Behind the coils of a servo motor, a carrier has to guide 24 wire ends to four flat copper rings and insulate those rings from the coils and the rotor space. It rests on the coil insulators' cheeks, which is height zero. Twelve teeth stand 30 degrees apart; at each, wires of 1.38 mm rise to 7 mm above height zero, at 72.55 mm out and 8 mm to one side, and at 58.8 mm out and 12.8 mm to the other. Between neighbouring outer cheeks, about 75 mm out, are gaps of 11.8 mm at height zero and 11.5 mm at 9 mm below it. The rings have a 103 mm bore, the film spacers between them a 100 mm bore, and the pile is 4.7 mm high. Rotor parts reach 46.5 mm from the axis, and the surrounding casting starts at 80 mm. Wires are soldered just above, and resin must then rise past the part. Two thin leads from the thermal switches on the coils must pass it too. 2,000 a year.

The part needs 24 accurate holes, insulation and resistance to a soldering iron, so it is moulded in PPS with 40% glass. It is a disc of 153 mm with a 96 mm bore, 1.8 mm thick.

Each wire enters a funnel that narrows from 5 to 1.7 mm. That catches bent ends and delivers them within 0.2 mm of their place. Three keys, 11.6 mm wide and 9 mm long, enter the gaps between the cheeks before the wires reach the funnels, so the disc is already clocked when they do.

A rim at the bore rises 5 mm above the disc. It centres the film spacers with 0.2 to 0.3 mm of play a side and screens the whole 4.7 mm pile from the rotor space. Twelve tapered 5 mm holes let the resin rise.

The model, in CadQuery:

```python
"""Bus carrier. Lies on the insulators' cheeks at z = 0. Three keys enter between the outer cheeks first; then 24 funnels gather the coils' tails."""

import math
import cadquery as cq

LEAD_IN = 0.5
SLOTS = 12
WIRE_PITCH = 1.45
LAYER_PITCH = 1.2  # each layer lies in the grooves of the one below
FIRST_ROW = 50.8
TURNING_ROWS = (15, 0, 13.5, 3, 13.5, 5.5)  # the rows of wire in which a coil starts and each of its layers ends
FIRST_LAYER = 8
CARRIER_D = 153
CARRIER_BORE = 96
CARRIER_WALL = 1.8
CARRIER_RIM_HIGH = 5
CARRIER_DRAFT = 2
CARRIER_KEY_R = 75.2
CARRIER_KEY_WIDE = 11.6
CARRIER_KEY_LONG = 9
FUNNEL = (5, 1.7)  # mouth, throat
VENT_D = 5
VENT_CIRCLE_R = 69


def tan(degrees):
    return math.tan(math.radians(degrees))


HALF_SLOT = 180 / SLOTS
LAST_LAYER = FIRST_LAYER + (len(TURNING_ROWS) - 2) * LAYER_PITCH
COIL_START = (FIRST_ROW + TURNING_ROWS[0] * WIRE_PITCH, FIRST_LAYER)
COIL_FINISH = (FIRST_ROW + TURNING_ROWS[-1] * WIRE_PITCH, -LAST_LAYER)


wall, lean, inner, outer = CARRIER_WALL, tan(CARRIER_DRAFT), CARRIER_BORE / 2, CARRIER_D / 2
top, slim = wall + CARRIER_RIM_HIGH, CARRIER_RIM_HIGH * lean

# The floor and its rim, rounded at the rim's outer foot and outer top
carrier = (
    cq.Workplane("XZ")
    .polyline([(inner + wall * lean, 0), (outer - wall * lean, 0), (outer, wall), (inner + wall, wall),
               (inner + wall - slim, top), (inner + slim, top), (inner, wall)])
    .close()
    .revolve(360, (0, 0, 0), (0, 1, 0))
    .edges("%CIRCLE")
    .filter(lambda e: abs(e.radius() - (inner + wall)) < 2 * slim)
    .fillet(0.5)
)

keys = (
    cq.Workplane("XY")
    .polarArray(CARRIER_KEY_R, 0, 360, 3)
    .rect(wall, CARRIER_KEY_WIDE)
    .extrude(-CARRIER_KEY_LONG, taper=CARRIER_DRAFT)
)
carrier = (
    carrier.union(keys)
    .faces("<Z")
    .edges()
    .filter(lambda e: e.Length() < wall)
    .chamfer(2 * LEAD_IN)
)

funnel = cq.Solid.makeCone(FUNNEL[0] / 2, FUNNEL[1] / 2, wall)
for x, y in (COIL_START, COIL_FINISH):
    carrier = carrier.cut(
        cq.Workplane("XY")
        .polarArray(math.hypot(x, y), HALF_SLOT + math.degrees(math.atan2(y, x)), 360, SLOTS)
        .eachpoint(lambda loc: funnel.moved(loc))
    )

# The resin rises through these, and one of them passes the switches' leads
vent = cq.Solid.makeCone(VENT_D / 2 + wall * lean, VENT_D / 2, wall)
carrier = carrier.cut(
    cq.Workplane("XY")
    .polarArray(VENT_CIRCLE_R, 0, 360, SLOTS)
    .eachpoint(lambda loc: vent.moved(loc))
)

result = carrier
```
